- Holds the window in front of a sewer camera's lens and clamps the clear lamp cover round it.
- Datum: the camera housing's front face; depths run inward.
- Lamp cover: 3 mm thick, flush with the face, bore 31.8 mm. This joint must be watertight and come apart again.
- Housing: M22 x 1 thread, from 6.6 to 14 mm deep.
- Lens barrel: 16 mm across, its tip 3 mm deep.
- Window: sapphire, 28 x 2 mm, bonded in.
- Lamps shine all round, between 3 and 6.6 mm deep. None of their light may reach the lens directly.
- Gas at 1 bar behind the window, up to 5 m of water in front.
- 200 a year.

Window seat, clamp and light shield all share the lens axis, so a single turned ring does all three. It is 6061, anodised black against reflections.

The M22 stem reaches 12 mm deep and engages 5.4 mm of the housing's thread. It stands as a closed tube between lamps and lens. Its 18 mm bore clears the barrel by 1 mm. Polyurethane sealant goes into the thread, which would otherwise let the gas through to the lamps and under their cover.

A 31.7 mm collar fills the cover's bore. Its groove, 0.73 mm deep and 1.4 mm wide, holds a 30 x 1 O-ring, squeezed by 22%. A thicker cord would need a deeper groove, and there is only about 1 mm of wall between this one and the window's seat. A 33.5 mm lip, 1 mm high, presses the cover down.

Four slots across the rim, 2 mm wide and 0.5 mm deep, take a face spanner, which tightens the ring and takes it out again. Without them, only a round edge with 0.6 mm of straight side would stand above the cover, and no spanner holds on that. They end level with the window's front, so they let no direct light in.

The window drops into a 28.3 mm seat from the front and lies 0.5 mm below the rim, which takes the scrapes. Gas reaches it through the 18 mm bore and pushes it outward with 0.1 MPa × 254 mm² = 25 N. The bonded shoulder of about 360 mm² sees only 0.07 MPa.

CAD program (CadQuery, mm):

```python
"""Lens ring. Screws into the camera housing and clamps the lamp cover; holds the window, and keeps the lamps' light out of the lens.

z points forward, out of the housing, whose front face is z = 30.
"""

import cadquery as cq

LENS_THREAD = (22, 1)
POD_FACE = 30
BEZEL_BACK = 16
REFLECTOR_TOP = 27
LENS_R = 16.75
LENS_COLLAR = 15.85
LENS_STEM = LENS_THREAD[0]
WINDOW_D = 28
WINDOW_Z = 28.5
LENS_GROOVE = (0.73, 1.4)
LENS_GROOVE_Z = 27.7
SLOT_W = 2
SLOT_DEEP = 0.5  # down to the window's front, and no deeper, to keep the lamps' light out


def ring_groove(r, z, deep, wide):
    """Corners of a groove for an O-ring in a spigot, from z upward."""
    return (r, z), (r - deep, z), (r - deep, z + wide), (r, z + wide)


stem, seat, foot, top = LENS_STEM / 2, WINDOW_D / 2 + 0.15, BEZEL_BACK + 2, POD_FACE + 1

ring = (
    cq.Workplane("XZ")
    .polyline([
        (9, foot),
        (stem - 0.6, foot),
        (stem, foot + 0.6),
        (stem, REFLECTOR_TOP),
        (LENS_COLLAR, REFLECTOR_TOP),
        *ring_groove(LENS_COLLAR, LENS_GROOVE_Z, *LENS_GROOVE),
        (LENS_COLLAR, POD_FACE),
        (LENS_R, POD_FACE),
        (LENS_R, top - 0.4),
        (LENS_R - 0.4, top),
        (seat, top),
        (seat, WINDOW_Z),
        (9, WINDOW_Z),
    ])
    .close()
    .revolve(360, (0, 0, 0), (0, 1, 0))
)

# a cross, which leaves four slots in the rim for a face spanner
slot_floor = cq.Workplane("XY").workplane(offset=top - SLOT_DEEP)
cross = (
    slot_floor.rect(3 * LENS_R, SLOT_W).extrude(SLOT_DEEP)
    .union(slot_floor.rect(SLOT_W, 3 * LENS_R).extrude(SLOT_DEEP))
)

result = ring.cut(cross)
```
